Closes the rear of a 3 kW wind generator. Heights count outward from the housing joint, angles anticlockwise from the right, seen from inside.
- Housing bore 145 H7; eight M6 bolts on a 158 mm circle, every 45° from 22.5°. At the lower four a foot bears outside, open within radius 71.5.
- Bearing 62 × 16 mm, heights −6 to 10, free to slide; behind it a 120 N spring washer and shim, 3.8 mm together.
- Coil ends reach radius 68 inside the housing, 67 up to height 2, and height 3 within radius 64; wire joints 7.5, at 25° and 145°; a switch 6, at 285°. Leads run from 285° through 0° to 25°.
- Cable gland M20 × 1.5 at radius 53, −22.5°; an M5 earth screw.
- An 18 mm bar must reach the shaft through the centre at assembly; an M20 × 1.5 plug shuts that hole.
- 143 N m; IP54; 100 °C.
- 1,500 yearly.

The wiring needs a hollow and the bearing a deep pocket, with pads and ribs around them. That is a casting: A356 in a metal mould, with the fits turned afterwards.

A 4.5 mm web stands 10 mm outside the joint, which clears the wire joints by about 2.5 mm. Four drafted ribs stiffen it and climb the bearing boss; none crosses the arc where the leads run. The pocket is 62 H7 with its floor at 13.8 mm, just deep enough for bearing, washer and shim. The 6.2 mm left behind it carries the M20 thread, which passes the 18 mm bar and then takes the plug.

The 10 mm spigot has 5 mm of plain land that centres the cover before the O-ring enters, and the groove squeezes a 1.5 mm cord by 20%. The pads for gland and earth screw end level with the boss at 20 mm, so all three are faced together. A cast funnel leads the wires into the gland's thread.

The model, in CadQuery:

```python
"""Rear cover. Its z points outward from the housing joint, so the brief's angles run backward here."""

from math import copysign, cos, radians, sin, tan
import cadquery as cq

HOUSING_L = 160
BOLTS = 8
BOLT_PITCH = 360 / BOLTS
BOLT_ANGLES = [BOLT_PITCH * (k + 0.5) for k in range(BOLTS)]
UPPER_BOLTS, LOWER_BOLTS = BOLT_ANGLES[: BOLTS // 2], BOLT_ANGLES[BOLTS // 2 :]
BOLT_CIRCLE_R = 79
BOLT_HOLE_D = 6.6  # in covers and feet, ISO 273 medium
BORE_D = 145  # H7, stator seat and both spigot seats, bored in one chucking
LEAD_IN, LEAD_IN_L = 0.5, 1.5  # at every seat
COVER_D = 180
REAR_RIM_T = 5.5
RIM_EDGE_R = 0.8
SPOT_FACE_D = 13
SPOT_FACE = 2.5
SPIGOT_D = BORE_D - 0.04
SPIGOT_L, SPIGOT_INSIDE_R = 10, 69.7  # a plain land of 5 centres the cover before the O-ring enters
O_GROOVE_D, O_GROOVE_W, O_GROOVE_H = 142.6, 2, -4  # 20 % squeeze
PANEL_FOOT_R, PANEL_TOP_R = 70, 67.5  # the raised middle of each cover
REAR_PANEL_H = 14.5
DISH_FOOT_R, DISH_FOOT_H, DISH_LEAN = 69.3, 0.5, 35  # its hollow, over the coil ends
WEB_T = 4.5
REAR_WEB_H = REAR_PANEL_H - WEB_T
CAST_R, CAST_EDGE_R = 3, 2
CAST_DRAFT = 3  # degrees
BOSS_TAPER, BOSS_CHAMFER = 1, 1
WEB_RIB_T, WEB_RIB_H, WEB_RIB_EDGE_R = 4.5, 3.5, 1
GUSSET_W, GUSSET_H = 9, 14  # where a rib climbs the bearing boss
REAR_BOSS_R, REAR_BOSS_H, REAR_BOSS_IN = 37, 20, 10
GLAND_ANGLE, EARTH_ANGLE, ENTRY_R = -22.5, -97.5, 53
REAR_RIB_ANGLES = [GLAND_ANGLE + angle for angle in range(90, 271, 60)]  # none where the leads run
PAD_H, PAD_ROOT_R = REAR_BOSS_H, 1.5  # the faces under gland and earth screw, turned with the boss
GLAND_PAD_D, FUNNEL_D, FUNNEL_L = 24.5, 23, 2.5  # a cast funnel leads the wires into the thread
EARTH_BOSS_D, EARTH_BOSS_H, EARTH_PAD_D = 11, 3.5, 14
EARTH_TAP_L, EARTH_DRILL_D, EARTH_DRILL_L = 10.5, 4.2, 13
REAR_BEARING = (30, 62, 16, 40.2)  # 6206-2Z C3
REAR_BEARING_X = -74
WAVE_H = 2.8
SHIM_T = 1
EARTH_D = 5
GLAND_D = 20
REAR_FLOOR_H = -REAR_BEARING_X - HOUSING_L / 2 + REAR_BEARING[2] + WAVE_H + SHIM_T


def polar(radius, angle, z=0):
    return (radius * cos(radians(angle)), radius * sin(radians(angle)), z)


def profile(*corners):
    """A closed outline through (u, v) or (u, v, corner radius)."""
    points = [corner[:2] for corner in corners]
    outline = cq.Sketch().polygon([*points, points[0]])
    for u, v, *radius in corners:
        if radius:
            outline = outline.vertices(cq.selectors.NearestToPointSelector((u, v, 0))).fillet(radius[0]).reset()
    return outline


def turned(*corners):
    """The outline through these corners, turned about z."""
    return cq.Workplane("XZ").placeSketch(profile(*corners)).revolve(360, (0, 0, 0), (0, 1, 0))


def blind_hole(drill_d, drill_l, mouth_d, mouth_angle):
    """From z = 0 downward: countersunk, with its 118 degree drill point."""
    r, cone = drill_d / 2, (mouth_d - drill_d) / 2 / tan(radians(mouth_angle / 2))
    return turned((0, 0), (mouth_d / 2, 0), (r, -cone), (r, -drill_l), (0, -drill_l - r / tan(radians(59))))


def dish_top_r(web_h):
    return DISH_FOOT_R - (web_h - DISH_FOOT_H) * tan(radians(DISH_LEAN))


def cover_hollow(boss_r, boss_in, web_h):
    """As cast: from the bearing boss's inner end, under the web, to the spigot's end."""
    return [(boss_r, -boss_in), (boss_r + BOSS_TAPER, web_h, CAST_R), (dish_top_r(web_h), web_h, CAST_R),
            (DISH_FOOT_R, DISH_FOOT_H, CAST_R), (SPIGOT_INSIDE_R, -SPIGOT_L)]


def cover_spigot():
    return [(SPIGOT_D / 2 - LEAD_IN, -SPIGOT_L), (SPIGOT_D / 2, -SPIGOT_L + 2 * LEAD_IN), (SPIGOT_D / 2, 0)]


def cover_rim(rim_t, panel_h):
    """From the joint face round the rim and up onto the panel."""
    return [(COVER_D / 2, 0), (COVER_D / 2, rim_t, RIM_EDGE_R), (PANEL_FOOT_R, rim_t, CAST_EDGE_R), (PANEL_TOP_R, panel_h, CAST_R)]


def bore_seat(d, mouth, floor):
    """From its lead-in to its floor."""
    return [(d / 2 + LEAD_IN, mouth), (d / 2, mouth + copysign(LEAD_IN_L, floor - mouth)), (d / 2, floor)]


def o_ring_groove():
    return cq.Workplane("XY", origin=(0, 0, O_GROOVE_H)).circle(BORE_D / 2).circle(O_GROOVE_D / 2).extrude(O_GROOVE_W)


def cover_rib():
    """Drafted, under the rear web along x; it climbs the bearing boss as a gusset."""
    inside, top, low = REAR_BOSS_R - BOSS_TAPER, REAR_WEB_H + WEB_T / 4, REAR_WEB_H - GUSSET_H
    root, tip = WEB_RIB_T / 2, WEB_RIB_T / 2 - (top - low) * tan(radians(CAST_DRAFT))
    crest = [(inside, low), (REAR_BOSS_R + GUSSET_W, REAR_WEB_H - WEB_RIB_H, CAST_R), (PANEL_TOP_R, REAR_WEB_H - WEB_RIB_H)]
    section = (
        cq.Workplane("YZ")
        .polyline([(root, top), (-root, top), (-tip, low), (tip, low)])
        .close()
        .extrude(COVER_D / 2)
    )
    return (
        cq.Workplane("XZ")
        .workplane(offset=-WEB_RIB_T)
        .placeSketch(profile(*crest, (PANEL_TOP_R, top), (inside, top)))
        .extrude(2 * WEB_RIB_T)
        .intersect(section)
        .edges()
        .filter(lambda e: abs(e.Center().y) > tip and e.Center().x > REAR_BOSS_R and e.Center().z < REAR_WEB_H - WEB_RIB_H / 2)
        .fillet(WEB_RIB_EDGE_R)
    )


def touches(edge, body):
    """Whether the middle of the edge lies on the body."""
    middle = cq.Vertex.makeVertex(*edge.positionAt(0.5).toTuple())
    return body.val().distance(middle) < 1e-3


def ribbed_disc(outline):
    """The rear cover's outline turned about z, with its ribs blended in."""
    ribs = [cover_rib().rotate((0, 0, 0), (0, 0, 1), -angle) for angle in REAR_RIB_ANGLES]
    plain = turned(*outline)
    disc = plain
    for rib in ribs:
        disc = disc.union(rib)
    return (
        disc.edges()
        .filter(lambda e: touches(e, plain) and any(touches(e, rib) for rib in ribs))
        .fillet(CAST_EDGE_R)
    )


def bolt_places(angles):
    return [polar(BOLT_CIRCLE_R, angle) for angle in angles]


def cast_boss(d, wall, end):
    """Drafted, from a fillet on the wall's face to its end."""
    way, slope = copysign(1, end - wall), tan(radians(CAST_DRAFT))
    root, back = wall - way * PAD_ROOT_R / 10, wall - way * WEB_T / 4
    r = d / 2 + slope * abs(end - root)
    return turned((0, back), (r + PAD_ROOT_R, back), (r + PAD_ROOT_R, root), (r, root, PAD_ROOT_R), (d / 2, end), (0, end))


def entry_bosses():
    """Pads outside the rear cover's web for gland and earth screw, and a boss inside it for that screw's thread."""
    gland_pad = cast_boss(GLAND_PAD_D, REAR_PANEL_H, PAD_H).translate(polar(ENTRY_R, -GLAND_ANGLE))
    earth_pad = cast_boss(EARTH_PAD_D, REAR_PANEL_H, PAD_H).translate(polar(ENTRY_R, -EARTH_ANGLE))
    earth_boss = cast_boss(EARTH_BOSS_D, REAR_WEB_H, EARTH_BOSS_H).translate(polar(ENTRY_R, -EARTH_ANGLE))
    return [gland_pad, earth_pad, earth_boss]


def lead_funnel():
    r, floor = FUNNEL_D / 2, REAR_WEB_H + FUNNEL_L
    funnel = turned((0, 0), (r + REAR_WEB_H * tan(radians(CAST_DRAFT)), 0), (r, REAR_WEB_H), (r - FUNNEL_L, floor), (0, floor))
    return funnel.translate(polar(ENTRY_R, -GLAND_ANGLE))


def rear_boss(top):
    """Outside the web: a cast flank and bevel, whose end is faced."""
    return [(REAR_BOSS_R - BOSS_TAPER, REAR_PANEL_H, CAST_EDGE_R), (REAR_BOSS_R - 2 * BOSS_TAPER, REAR_BOSS_H - BOSS_CHAMFER),
            (REAR_BOSS_R - 2 * BOSS_TAPER - BOSS_CHAMFER - (top - REAR_BOSS_H), top), (0, top)]


outline = [
    *cover_hollow(REAR_BOSS_R, REAR_BOSS_IN, REAR_WEB_H), *cover_spigot(), *cover_rim(REAR_RIM_T, REAR_PANEL_H), *rear_boss(REAR_BOSS_H),
    (0, REAR_FLOOR_H), *reversed(bore_seat(REAR_BEARING[1], -REAR_BOSS_IN, REAR_FLOOR_H)),  # the seat, 62 H7, in which the outer ring slides
]
cover = ribbed_disc(outline).cut(o_ring_groove())
for boss in entry_bosses():
    cover = cover.union(boss)
cover = cover.cut(lead_funnel())

pad_plane = cq.Workplane("XY", origin=(0, 0, PAD_H))
rim_plane = cq.Workplane("XY", origin=(0, 0, REAR_RIM_T))
cover = (
    cover.copyWorkplane(pad_plane)
    .pushPoints([polar(ENTRY_R, -GLAND_ANGLE), (0, 0, 0)])
    .hole(GLAND_D)  # M20 x 1.5, for gland and plug
)
cover = (
    cover.cut(blind_hole(EARTH_DRILL_D, EARTH_DRILL_L, EARTH_D + LEAD_IN, 90).translate(polar(ENTRY_R, -EARTH_ANGLE, PAD_H)))
    .copyWorkplane(pad_plane)
    .pushPoints([polar(ENTRY_R, -EARTH_ANGLE)])
    .hole(EARTH_D, EARTH_TAP_L)
)
cover = (
    cover.copyWorkplane(rim_plane)
    .pushPoints(bolt_places([-angle for angle in UPPER_BOLTS]))
    .cboreHole(BOLT_HOLE_D, SPOT_FACE_D, SPOT_FACE)
)
cover = (
    cover.copyWorkplane(rim_plane)
    .pushPoints(bolt_places([-angle for angle in LOWER_BOLTS]))
    .hole(BOLT_HOLE_D)
)

result = cover
```
